The bumper of a robot car is folded from 2 mm sheet. Its two wings stick out beyond a narrower nose and would fold back in a collision. Design the piece that ties the wings together.

- Sideways positions count from the car's middle. The nose ends at ±99 mm and each wing has a flat top flange from about ±101 mm outwards.
- Each flange has 4.5 mm holes at 114 and 182 mm, 12.5 mm behind the bumper's front face.
- Under the flanges there are 394 mm between the wings' end walls and 22 mm from the back of the front wall to the flanges' rear edge.
- Windows in the front wall begin 16 mm below the flanges and should stay clear.
- Load: 200 N rearwards at 182 mm on either wing.
- Dry and dusty surroundings. 200 a year.

The push bends the piece in the horizontal plane. At the nose's edge the moment is 200 N × 83 mm = 16.6 N m. A flat bar laid with its width lengthwise to the car resists that best: 16 x 6 mm has a section modulus of 6 × 16² / 6 = 256 mm³, so the stress is 65 MPa. That is well inside what 6061-T6 carries.

The 6 mm thickness also holds four M4 threads, at ±114 and ±182 mm. Screws go in from above and no nuts are needed in the narrow space. It stays 10 mm above the windows.

At 384 mm long, the bar stops 5 mm short of each end wall. The outline is laser-cut from plate with 2 mm corner radii, and the threads are tapped afterwards.

CAD program (CadQuery, mm):

```python
"""Stiffener."""

import cadquery as cq

FLANGE_SCREWS_Y = (114, 182)
STIFFENER = (16, 384, 6)  # one bar under both flanges carries the bumper's wings

result = (
    cq.Workplane("XY")
    .box(*STIFFENER, centered=(True, True, False))
    .edges("|Z")
    .fillet(2)
    .faces(">Z")
    .workplane(origin=(0, 0, 0))
    .pushPoints([(0, s * y) for y in FLANGE_SCREWS_Y for s in (1, -1)])
    .hole(4)
)
```
